At the far end of a soldering robot's belt drive, a 15 mm wide toothed belt of 3 mm pitch, 2.6 mm thick over its teeth, has to turn back with its teeth inward; the motor pulley, 379 mm away, measures 18.4 mm over its teeth. The part we need guides the belt there and turns on two 685 bearings (5 x 11 x 5 mm) with an 8 mm spacer between their inner rings, an 18 mm stack, and the belt runs from 1.5 to 16.5 mm above the bottom of that stack in a channel 40 mm wide. Each strand pulls 35 N at rest and up to 126 N if the carriage jams, the belt runs at up to 600 mm/s, and we need 800 a year.

A jammed carriage puts 2 x 126 = 252 N on the part, or 126 N on each bearing. Aluminium 6061 is ample for that, with 3.7 mm of wall between bore and rim.

It is turned and bored in one chucking, so rim and bearings run true to each other. The bore goes straight through at 11.03 mm. That leaves a thin film for retaining compound round both bearings and needs no inner shoulder; the spacer sets their distance. Chamfers of 0.3 mm lead the bearings in.

The rim is 18.4 mm, like the pulley. The belt's teeth ride on it by their tips, so the free strand leans by 1.3 mm in 379 mm, or 0.2 degrees. The other strand is clamped to the carriage in line with the pulley's rim. With the carriage at its near end, 30 mm from the idler's axis, that strand leans by 2.5 degrees, which lengthens its path by only 0.03 mm. Two flanges 1.2 mm thick leave 15.6 mm for the belt. At 24 mm diameter they stand 2.8 mm above the rim, just over the belt's 2.6 mm.

The model, in build123d:

```python
"""Idler."""

import math
from build123d import *

PULLEY_R = 9.2
IDLER_H = 18
IDLER_FLANGE_D = 24
IDLER_FLANGE_T = 1.2
IDLER_BORE = 11.03


def outline(points, r=0):
    """A sketch through corners (x, y) or (x, y, radius); r rounds those that give none."""
    with BuildSketch() as sketch:
        Polygon(*[p[:2] for p in points], align=None)
        radii = [p[2] if len(p) > 2 else r for p in points]
        for radius in sorted(set(radii) - {0}):
            corners = [p[:2] for p, own in zip(points, radii) if own == radius]
            fillet([v for v in sketch.vertices() if any(math.dist((v.X, v.Y), p) < 1e-4 for p in corners)], radius)
    return sketch.sketch


def turned(points, mode=Mode.ADD):
    """Revolves (diameter, z) points about Z."""
    revolve(Plane.XZ * outline([(d / 2, z) for d, z in points]), Axis.Z, mode=mode)


t, h, d = IDLER_FLANGE_T, IDLER_H, IDLER_FLANGE_D
with BuildPart() as part:
    turned([(IDLER_BORE + 0.6, 0), (d, 0), (d, t), (2 * PULLEY_R, t), (2 * PULLEY_R, h - t), (d, h - t), (d, h), (IDLER_BORE + 0.6, h), (IDLER_BORE, h - 0.3), (IDLER_BORE, 0.3)])

result = part.part
```
